Design the cam that holds a cabinet door shut. It swings 90° behind the door frame and must pull the door in by 2.5 mm, against its foam gasket. We need 720 a year, six for each panel.

Measure from the lock's axis. The frame's edge stands at 27 on four locks and at 29 on two. Its rear corner is rounded to 4 mm, so the flat rear face starts at 31 or 33. Locked, the cam's front face lies on that flat. The nearest cabinet wall is at 68.

The lock's core offers a 7.8 mm square, 3.8 long, with 1.5 mm corner radii. An M4 screw with a 12 mm washer clamps the cam against the shoulder in front of the square. The housing has two stops at right angles, each 8 from the axis, which overlap the front 2.3 mm of the cam.

Dry hall, up to 40 °C.

A flat arm with one sloping face does this job, so I laser cut it from 4 mm S235, mill the slope and zinc plate it. At 4 mm the cam stands 0.2 mm proud of the core's square, and the washer clamps it firmly.

The arm is 48 mm long. Over its last 14 mm the front face falls away at 12°, which is 14 × tan 12° = 3.0 mm. The door has to come in 2.5 mm, so the tip slips behind the frame with 0.5 mm to spare, and turning it further draws the door in. The tip is still 1 mm thick; 3 mm sheet would end in a knife edge.

The slope starts 34 mm from the axis. The frame's flat starts at 31 or 33, so the locked door rests on the cam's flat face and not on the slope.

The arm is 16 mm wide, so its sides meet the stops 8 mm from the axis. The heel is round, with 8 mm radius, and turns between them.

CAD program (FreeCAD, mm):

```python
"""Lock cam."""

import math
import FreeCAD as App
import Part
from FreeCAD import Vector

LOCK_SQUARE = 8
LOCK_SQUARE_R = 1.5
CAM_L, CAM_W, CAM_T, RAMP_L, RAMP_ANGLE = 48, 16, 4, 14, 12


def cam_blank():
    w = CAM_W / 2
    r = 2
    k = r * math.sqrt(0.5)
    x, y = CAM_L - r, w - r
    outline = Part.Wire([
        Part.LineSegment(Vector(0, -w, 0), Vector(x, -w, 0)).toShape(),
        Part.Arc(Vector(x, -w, 0), Vector(x + k, -y - k, 0), Vector(CAM_L, -y, 0)).toShape(),
        Part.LineSegment(Vector(CAM_L, -y, 0), Vector(CAM_L, y, 0)).toShape(),
        Part.Arc(Vector(CAM_L, y, 0), Vector(x + k, y + k, 0), Vector(x, w, 0)).toShape(),
        Part.LineSegment(Vector(x, w, 0), Vector(0, w, 0)).toShape(),
        Part.Arc(Vector(0, w, 0), Vector(-w, 0, 0), Vector(0, -w, 0)).toShape(),
    ])
    blank = Part.Face(outline).extrude(Vector(0, 0, -CAM_T))

    square = Part.makeBox(LOCK_SQUARE, LOCK_SQUARE, 3 * CAM_T,
                          Vector(-LOCK_SQUARE / 2, -LOCK_SQUARE / 2, -2 * CAM_T))
    upright = [e for e in square.Edges if e.BoundBox.ZLength > CAM_T]
    return blank.cut(square.makeFillet(LOCK_SQUARE_R, upright))


fall = RAMP_L * math.tan(math.radians(RAMP_ANGLE))
# the ramp's wedge runs on past the tip and both sides of the cam
start = Vector(CAM_L - RAMP_L, -CAM_W, 0)
wedge = Part.Face(Part.makePolygon([
    start,
    start + Vector(2 * RAMP_L, 0, 0),
    start + Vector(2 * RAMP_L, 0, -2 * fall),
    start,
])).extrude(Vector(0, 2 * CAM_W, 0))

result = cam_blank().cut(wedge)
Part.show(result)
```
